A thin bellows in a vacuum switch needs cover from arc metal that flies off the contacts. The cover rides on the moving stem; datum is the stem's shoulder, 28.4 mm across, from which a 17.9 mm neck rises. The bellows below is 37.5 mm in diameter and 58 mm long. The stem moves down 5 to 7 mm in service and 9 mm at its stop. With the contacts closed, a stationary end shield has its crest 47.5 mm below the datum round a 47 mm wide well, whose floor is at 59.4 mm. A floating shield's rolled mouth, 54.6 mm inside, lies about 30 to 33 mm below and needs 5 mm of vacuum. The cover is brazed on, should stay near 35 g because the drive accelerates it, and is made 20,000 times a year.

Arc metal arrives hot and the cover must be light, so I choose 304L sheet, 0.6 mm thick, drawn into a deep cup and nickel plated for brazing. At about 4,300 mm³ it weighs 34 g.

The outside diameter is 41.5 mm. This leaves 1.4 mm to the bellows inside, 2.75 mm to the well's wall, and 6.5 mm to the floating shield's mouth. An 18 mm hole in the floor fits the neck.

The cup is 48 mm high, so its rim hangs 47.4 mm below the shoulder, level with the crest when the contacts are closed. At a 6 mm gap the rim is 5.9 mm down in the well. Its cut edge is then out of the field, and only the smooth wall faces the floating shield. At the 9 mm stop it still clears the well's floor by 3 mm.

CAD program (CadQuery, mm):

```python
"""Bellows shield, drawn upside down: z = 0 is the outer face of its floor, which lies 0.6 mm above the stem's shoulder once fitted, and +Z points down the stem.

Only its smooth wall faces the floating shield: with the contacts open, its rim lies out of the field, in the end shield's well.
"""

import cadquery as cq

DRAW_RADIUS = 2  # inside radius of drawn sheet, in thicknesses
STEEL_T = 0.6
BELLOWS_SHIELD_D, BELLOWS_SHIELD_H = 41.5, 48
SOCKET_D = 18

result = (
    cq.Workplane("XY")
    .circle(BELLOWS_SHIELD_D / 2)
    .extrude(BELLOWS_SHIELD_H)
    .faces("<Z")
    .edges()
    .fillet((DRAW_RADIUS + 1) * STEEL_T)
    .faces(">Z")
    .shell(-STEEL_T)
    .faces("<Z")
    .workplane(origin=(0, 0, 0))
    .hole(SOCKET_D)
)
```
